- Passes 35 A from a slowly turning rotor to two fixed contacts below it.
- Datum: shaft axis, z = 0 on the rotor's flat underside, where the ring is fixed.
- A spigot of 59.9 mm stands down from the rotor and centres the ring.
- Three M5 screws come through the rotor on a 73 mm circle, at 75°, 195° and 315°. They reach 4.8 mm below z = 0.
- Contacts: two silver-graphite buttons of 12 mm at (±42, 18) mm, each with a 0.5 mm chamfer round a flat face of 11 mm, pressed up with as much as 8 N.
- The rotor sweeps 330° in about 30 s, both ways. The contacts must not cross an edge or a hole.
- Dry, warm air; no lubricant.
- Eight per machine, 480 a year.

The contacts run at a radius of 45.7 mm, so their faces sweep from 40.2 to 51.2 mm when new. Once they have worn by the 0.5 mm of their chamfer, their faces are 12 mm across and sweep from 39.7 to 51.7 mm. That sets the ring.

With an outside diameter of 104 mm and a 0.5 mm chamfer, the flat would end at 51.5 mm: enough for new buttons, but 0.2 mm short for worn ones. So the ring is 106 mm across. Its flat ends at 52.5 mm, which leaves 0.8 mm for contacts that sit a little off their place. The screw threads end at 39.0 mm, which leaves 0.7 mm on the inside.

It is 5 mm thick, so the screws get 4.8 mm of thread and stop short of the running face. The bore is 60 mm, for the spigot.

I turn it from brass, which conducts well, cuts cleanly and takes plating. The 23 × 5 mm section carries 35 A at about 0.3 A/mm², so current doesn't decide the size. After the three holes are tapped, the ring is polished and silvered. Silver keeps the contact resistance low, and the graphite in the buttons lubricates it.

The model, in CadQuery:

```python
"""Collector ring. The contacts run on its underside, z = 0, which lies 5 mm below the brief's z = 0."""

import math
import cadquery as cq

EDGE = 0.5  # the chamfer on turned edges
HUB_SPIGOT = 60
HUB_PCD = 73
RING_D, RING_T = 106, 5  # the flat is wide enough for contacts whose chamfer has worn away


def polar(r, angle):
    return (r * math.cos(math.radians(angle)), r * math.sin(math.radians(angle)))


def circle_of(d, count, start=0):
    return [polar(d / 2, start + k * 360 / count) for k in range(count)]


RING_SCREWS = circle_of(HUB_PCD, 3, 75)


def ring(inner, outer, height):
    return cq.Workplane("XY").circle(outer).circle(inner).extrude(height)


collector = (
    ring(HUB_SPIGOT / 2, RING_D / 2, RING_T)
    .edges("%CIRCLE")
    .chamfer(EDGE)
)
screw_holes = (
    cq.Workplane("XY")
    .pushPoints(RING_SCREWS)
    .circle(5 / 2)
    .extrude(RING_T)
)

result = collector.cut(screw_holes)
```
